Job: the underside of a blotter's lid, which faces wet stacks and keeps buffer out of the lid. Datum: middle of the pressing plate in plan, y rearward; lid's underside, z up.

- The plate, 80 x 200 mm with 2.5 mm corners, moves through it. A rubber lip round the plate, 82.5 x 202.5 mm, travels between z 2.2 and 10.3 and needs a wall to wipe.
- A spring contact at each end, y ±112: its foot seats at z 6.5 on two 5 mm knurled brass inserts, pressed in hot, at x ±11.3, y ±117. A 3.5 mm thick rubber seal, 35 mm wide when free and squeezed to 34 mm, covers it flush.
- A metal hood, 100 x 207 mm, stands above from z 6.5. The gap below its edges must be closed at the back, and at the sides behind y -57.
- Four 3.5 mm screws go up at x ±60, y -57 (clamping at z 6.5) and y 96 (z 28), under 9.4 mm silicone plugs, a press fit in 9 mm.
- Two rubber bumpers: x ±41, y -124.
- The lid's cover, 143 mm wide from y -139 to 159.5 with 3 mm walls, fits round the frame. From y -40 to 54 it is cut back to x ±57 for the handle's cheeks.
- Two hinge posts, x ±33 to ±60, y 133 to 157, rise to z 26.5. The hood's hinge pins and stops meet them round the axis at y 145, z 15; the pins reach out to x ±39, the stops to x ±36.6. The lid opens 92°.

Cooling air enters at the front edge. 6,000 a year.

The plate needs an opening that moves freely yet doesn't let buffer into the lid. I leave 1 mm round the plate and raise a wall about 1.5 mm thick from the opening to z 11.5. The lip is at least 0.15 mm oversize there and stays on the wall over its whole travel.

PC-ABS V0, injection-moulded with 2.5 mm walls, suits a piece with this many seats. An open-and-shut mould forms it, and the visible underside comes from the cavity.

Each contact has a pocket 3.5 mm deep for its seal, with a deeper room for the spring behind it and two 4.4 mm holes for the inserts. In holes as wide as the inserts, 5 mm, the knurls would find no plastic to grip and the inserts would turn with their screws; here they sink 0.3 mm into the wall all round. If the insert maker's sheet gives another size, all four holes take it before the mould is cut. The screws sit in 9 mm wells, whose towers carry the hood's ears at z 6.5 and 28. Ribs 1.6 mm thick rise to the hood's edge and close the air duct at the sides and back. Eleven slots at the front let air in. Two small slots hold the bumpers.

The part in FreeCAD (millimetres):

```python
"""Lid frame, drawn where it sits in the blotter: the brief's datum is at x 0, y 57, z 121 here."""

import math
import FreeCAD as App
import Part
from FreeCAD import Vector

SIDES = (-1, 1)
WALL, DRAFT, LEAST_DRAFT, PLAY = 2.5, 1, 0.6, 0.2
SLOPE = math.tan(math.radians(DRAFT))
CLEAR_D = 3.9
CAP_D = 9
WIDTH, HEIGHT, REAR = 300, 182.5, 220
STATION_Y = 57
LID_W, LID_Y, LID_Z, LID_R, COVER_WALL = 143, (-82, 216.5), 121, 12, 3
BEVEL = 10.5
HUMP_W, HUMP_FRONT, HUMP_R = 111, -66, 14
POCKET_Y = (17, 112)
VENTS, VENT_PITCH, VENT_W = 11, 5.4, 3
RECESS_W, RECESS_D, CHANNEL_W = 96, 2, 48
LID_SCREWS = [(s * 60, y) for s in SIDES for y in (0, 153)]
BUMPERS, BUMPER_L, BUMPER_W = [(s * 41, -67) for s in SIDES], 10, 5
BAFFLE_Y = 0
HINGE_Y, HINGE_Z = 202, 136
POST_X = 33
POST_W = 27
RELIEF_W = 4
NOTCH_Y, NOTCH_Z = 188, 151
HANDLE_FRONT = -129
HANDLE_Z = 163
PIVOT_Y = 53
PIVOT_Z = 141
CHEEK_R = 35
CHEEK_SLANT = 48
PLATE_W = 80
PLATE_L = 200
PLATE_R = 2.5
PLATE_GAP = 1
COAMING_T = 1.6
COAMING_Z = 132.5
HOOD_W, HOOD_L, HOOD_Z, HOOD_TOP, HOOD_T = 100, 207, 127.5, 152, 3
EAR_Z = {y: z for (_, y), z in zip(LID_SCREWS, (HOOD_Z, HOOD_TOP - HOOD_T))}
SEAL_W, SEAL_Y, SEAL_T, SEAL_TAB_W = 34, (106, 123.5, 127), 3.5, 18
CONTACT_W = 11
CONTACT_Z = 127.5
BLADE_Y = 112
LOOP_Y = 123.5
LOOP_Z = 132.5
CONTACT_SCREWS = [(s * 11.3, 117) for s in SIDES]
INSERT_D = 5
INSERT_HOLE = 4.4  # the hot knurls sink 0.3 into its wall
INSERT_L = 10
FLANGE_T = 0.8


def outline(points, z=0, inset=0):
    """A wire through (x, y) or (x, y, corner radius), counterclockwise, its sides moved inward by inset."""
    corners = [Vector(p[0], p[1], z) for p in points]
    bends = []
    for i, p in enumerate(points):
        u = (corners[i] - corners[i - 1]).normalize()
        v = (corners[(i + 1) % len(corners)] - corners[i]).normalize()
        inward = Vector(-u.y - v.y, u.x + v.x, 0)
        corner = corners[i] + inward * (inset / (1 + u.dot(v)))
        if len(p) > 2:
            r, half_turn = p[2] - inset, u.getAngle(v) / 2
            reach = r * math.tan(half_turn)
            middle = corner + (v - u).normalize() * (r / math.cos(half_turn) - r)
            bends.append((corner - u * reach, middle, corner + v * reach))
        else:
            bends.append((corner,))
    edges = []
    for bend, following in zip(bends, bends[1:] + bends[:1]):
        if len(bend) > 1:
            edges.append(Part.Arc(*bend).toShape())
        edges.append(Part.LineSegment(bend[-1], following[0]).toShape())
    return Part.Wire(edges)


def oblong(width, y0, y1, r, x=0):
    return [(x - width / 2, y0, r), (x + width / 2, y0, r), (x + width / 2, y1, r), (x - width / 2, y1, r)]


def both_sides(half):
    return half + [(-p[0], *p[1:]) for p in half[::-1] if p[0]]


def drafted(points, start, end, draft=DRAFT):
    """The outline extruded from start to end along Z, narrowing on its way."""
    if draft:
        inset = (end - start) * math.tan(math.radians(draft))
        return Part.makeLoft([outline(points, start), outline(points, end, inset)], True, True)
    return Part.Face(outline(points, start)).extrude(Vector(0, 0, end - start))


def pad(width, y0, y1, z0, z1, r, x=0, draft=DRAFT):
    return drafted(oblong(width, y0, y1, r, x), z0, z1, draft)


def pegs(places, d, start, end, draft=0):
    """A round boss or hole at each place."""
    high = end - start
    if draft:
        top_r = d / 2 - high * math.tan(math.radians(draft))
        return [Part.makeCone(d / 2, top_r, high, Vector(x, y, start)) for x, y in places]
    return [Part.makeCylinder(d / 2, high, Vector(x, y, start)) for x, y in places]


def span(size, middle=0):
    return middle - size / 2, middle + size / 2


def across(points, half=WIDTH):
    """A side view (y, z), extruded to both sides."""
    return drafted(points, -half, half, 0).rotated(Vector(0, 0, 0), Vector(1, 1, 1), 120)


CONTACT_ENDS = [App.Placement(Vector(0, STATION_Y, 0), App.Rotation(Vector(0, 0, 1), turn)) for turn in (180, 0)]


def at_end(end, shapes):
    return [s.transformed(end.toMatrix()) for s in shapes]


def lid_block(front, back, front_r, inset):
    """The drafted outside that lid and handle share."""
    half, low = LID_W / 2 - inset + 20 * SLOPE, LID_Z - 20
    front, back = front + inset - 20 * SLOPE, back - inset + 20 * SLOPE
    return drafted(both_sides([(half, front, front_r - inset), (half, back, 7 - inset)]), low, HEIGHT - inset)


def slant_y(z, gap):
    """Where the slanted front edge of the handle's cheek, or a line a gap outside it, passes the height z."""
    return PIVOT_Y - (CHEEK_R + gap + (z - PIVOT_Z) * math.cos(math.radians(CHEEK_SLANT))) / math.sin(math.radians(CHEEK_SLANT))


def handle_relief(inset):
    """What the lid gives up to the handle, seen from the side."""
    gap, low, high = 1.5 + inset, LID_Z - 25, HEIGHT + 5
    shoulder, knee = HANDLE_Z - gap, LID_Z + 5 - 0.4 * inset
    front = [(HANDLE_FRONT, high), (HANDLE_FRONT, shoulder), (slant_y(shoulder, gap), shoulder, 45 - gap), (slant_y(knee, gap), knee), (slant_y(knee, gap) + 1, low)]
    return across(front + [(POCKET_Y[1] + 0.7 * inset - 0.3, low), (POCKET_Y[1] + 0.7 * inset + 0.7, high)])


def belly(inset=0):
    """All that lies above the lid's underside, which is bevelled at both ends."""
    front, back, z, rise = LID_Y[0] + BEVEL + 0.4 * inset, LID_Y[1] - BEVEL - 0.4 * inset, LID_Z + inset, 120
    return across([(front - rise, z + rise), (front, z), (back, z), (back + rise, z + rise)])


def hump_half(z):
    return HUMP_W / 2 + (HEIGHT - z) * SLOPE


def lid_form(inset):
    low, top, back = LID_Z - 5, HEIGHT - inset, POCKET_Y[1] + 2 * HUMP_R
    sections = [outline(oblong(2 * (hump_half(z) - inset), front + inset, back, HUMP_R - inset), z)
                for z, front in ((low, LID_Y[0] + 1), (top, HUMP_FRONT))]
    hump = Part.makeLoft(sections, True, True)
    return lid_block(*LID_Y, LID_R, inset).cut(handle_relief(inset)).fuse(hump)


def hinge_notches(grow=0):
    return [pad(POST_W + 2.6 + 2 * grow, NOTCH_Y - grow, REAR + 5, LID_Z - 1, NOTCH_Z + grow, 1 + grow, s * (POST_X + POST_W / 2)) for s in SIDES]


def seal_block(grow, start, end):
    """The drafted room of the seal, with its square tab."""
    (near, far, tab), half, tab_half = SEAL_Y, SEAL_W / 2 + grow, SEAL_TAB_W / 2 + grow
    body = drafted(both_sides([(0, near - 1 - grow, 40 + grow), (half, near + 3 - grow, 3 + grow), (half, far + grow, 3 + grow)]), start, end)
    inset = (end - start) * SLOPE
    root, tip = far - 5, tab + grow
    wedge = Part.makeWedge(root, start, -tab_half, -tab_half + inset, root,
                           tip, end, tab_half, tab_half - inset, tip - inset)
    return body.fuse(wedge.rotated(Vector(0, 0, 0), Vector(1, 1, 1), 120)).removeSplitter()


def plate_outline(grow):
    return oblong(PLATE_W + 2 * grow, *span(PLATE_L + 2 * grow, STATION_Y), PLATE_R + grow)


def plate_recess(grow=0):
    """The shallow bed round the plate, which runs out between the hinges."""
    wide, narrow, back = RECESS_W / 2 + grow, CHANNEL_W / 2 + grow, STATION_Y + PLATE_L / 2
    return drafted(both_sides([(wide, STATION_Y - PLATE_L / 2 - 2 - grow, 1), (wide, back + 8 + grow / 2, 12), (narrow, back + 26 + grow / 2, 12), (narrow, REAR)]), LID_Z - 1, LID_Z + RECESS_D + grow, 0)


def loop_room(grow=0):
    return pad(CONTACT_W + 2 + 2 * grow, BLADE_Y - 3 - grow, LOOP_Y + 1.5 + grow, CONTACT_Z - 1, LOOP_Z + 1.8 + grow, 0.8 + grow)


def contact_pockets():
    pocket = seal_block(0, LID_Z - 1, LID_Z + SEAL_T)
    pocket = pocket.fuse(seal_block(-0.8, LID_Z, CONTACT_Z + 1.5))
    pocket = pocket.cut(pegs(CONTACT_SCREWS, 11, CONTACT_Z + FLANGE_T, CONTACT_Z + 2))
    pocket = pocket.fuse(loop_room()).removeSplitter()
    return [s for end in CONTACT_ENDS for s in at_end(end, [pocket])]


def screw_wells():
    return [peg for x, y in LID_SCREWS for peg in pegs([(x, y)], CAP_D, LID_Z, EAR_Z[y] - 2, LEAST_DRAFT)]


def pin_way():
    side_view = both_sides([(7, HINGE_Z - 7, 6.5), (7.5, NOTCH_Z + 5)])
    return across([(HINGE_Y + p[0], *p[1:]) for p in side_view], POST_X + RELIEF_W + 0.5)


def intake_slots():
    return [pad(VENT_W + 0.2, LID_Y[0] + 4.7, LID_Y[0] + 9.7, LID_Z - 1, LID_Z + 11, 1.5, (k - VENTS // 2) * VENT_PITCH) for k in range(VENTS)]


inside = LID_Z + 1
frame = belly().cut(belly(WALL))
frame = frame.fuse([plate_recess(WALL), *hinge_notches(2)])
frame = frame.cut([plate_recess(), *hinge_notches()])
frame = frame.common(belly())
frame = frame.common(lid_form(COVER_WALL + PLAY)).removeSplitter()
for end in CONTACT_ENDS:
    frame = frame.fuse(at_end(end, [seal_block(1.7, LID_Z, CONTACT_Z + 3.5), loop_room(1.7), *pegs(CONTACT_SCREWS, 2 * INSERT_D + 0.4, CONTACT_Z, CONTACT_Z + INSERT_L - 0.5, DRAFT)]))
    frame = frame.cut(at_end(end, pegs(CONTACT_SCREWS, INSERT_HOLE, LID_Z, CONTACT_Z + INSERT_L)))
for x, y in LID_SCREWS:
    frame = frame.fuse(pegs([(x, y)], CAP_D + 4, inside, EAR_Z[y], LEAST_DRAFT))
frame = frame.removeSplitter()
frame = frame.cut(contact_pockets() + screw_wells() + pegs(LID_SCREWS, CLEAR_D, LID_Z, HOOD_TOP))
side, back, root = (HOOD_W - WALL) / 2, STATION_Y + (HOOD_L - WALL) / 2, LID_Z + RECESS_D + 1
ribs = [pad(1.6, BAFFLE_Y - 5, back + 2, root, HOOD_Z, 0.5, s * side) for s in SIDES]
ribs.append(pad(2 * side, *span(1.6, back), root, HOOD_Z, 0.5))
frame = frame.fuse(ribs)  # ribs bear on the hood's edge and close the duct
frame = frame.fuse(drafted(plate_outline(PLATE_GAP + COAMING_T), root, COAMING_Z, LEAST_DRAFT)).removeSplitter()
frame = frame.cut(drafted(plate_outline(PLATE_GAP), LID_Z + RECESS_D, COAMING_Z, -LEAST_DRAFT))
frame = frame.cut([pad(BUMPER_L - 2, *span(BUMPER_W - 2, y), LID_Z, LID_Z + WALL, 1.4, x, 0) for x, y in BUMPERS])
frame = frame.cut([*intake_slots(), pin_way()])

result = frame.removeSplitter()
Part.show(result)
```
